A lift deck, 3,000 x 2,200 mm, is a 4 mm steel plate on top of a frame of edge tubes. These parts run across under the plate and bring its load to the scissor arms.

Requirements, from the deck's middle across its width:
- The edge tubes are 80 mm high, with 2,120 mm between their inner faces. The part must stay within that height, and low, since it adds to the deck's lowest level.
- Some carry hinge lugs underneath, centred at 930 mm; a pair of lugs is 55 mm wide and welded on.
- On the same ones a 44 mm wide steel roller runs along the underside, between -941 and -316 mm, with up to 8.5 kN.
- Worst spread load: 11.4 kN over the deck's width on one part, with the roller at -941 mm.
- Nine per lift, 270 a year, all alike.

The underside must be a hinge seat and a roller track at once, so a hollow section lies flat: 80 mm wide for lugs and roller, and only 40 mm high. It is sawn to 2,120 mm to fit between the edge tubes.

The spread load is 11.4 kN / 2.2 m = 5.2 N/mm. Over the 1,871 mm between hinge and roller it bends the rib by 2.3 kN m. With a section modulus of about 12,700 mm³ that is 180 MPa, before counting the deck plate's help. S355 keeps a factor of nearly two.

The roller also presses on the wall between the tube's sides. For that the wall is 5 mm; whether it marks under 8.5 kN is to be tested.

A 4 mm hole in the underside vents the tube, since welding closes both ends.

CAD program (FreeCAD, mm):

```python
"""Deck rib."""

import FreeCAD as App
import Part
from FreeCAD import Vector

DECK_W = 2200
TUBE_H, TUBE_W = 80, 40
VENT_D = 4
RIB_WALL = 5
DOWN = Vector(0, 0, -1)


def drill(shape, points, out, d, depth):
    """Plain holes from points on a face that looks toward out."""
    return shape.cut([Part.makeCylinder(d / 2, depth, p, out * -1) for p in points])


def rounded_bar(w, h, r, length):
    """Solid bar along X, about its middle, with its long edges rounded."""
    bar = Part.makeBox(length, w, h, Vector(-length / 2, -w / 2, -h / 2))
    return bar.makeFillet(r, [e for e in bar.Edges if e.BoundBox.XLength > length / 2])


def steel_tube(w, h, wall, length):
    """Cold-formed hollow section along X, about its middle."""
    outer = rounded_bar(w, h, 1.5 * wall, length)
    inner = rounded_bar(w - 2 * wall, h - 2 * wall, 0.5 * wall, length)
    return outer.cut(inner)


def vented_tube(w, h, wall, length):
    tube = steel_tube(w, h, wall, length)
    return drill(tube, [Vector(0, 0, -h / 2)], DOWN, VENT_D, 2 * wall)


RIB_L = DECK_W - 2 * TUBE_W


def make_deck_rib():
    return vented_tube(TUBE_H, TUBE_W, RIB_WALL, RIB_L)


result = make_deck_rib()
Part.show(result)
```
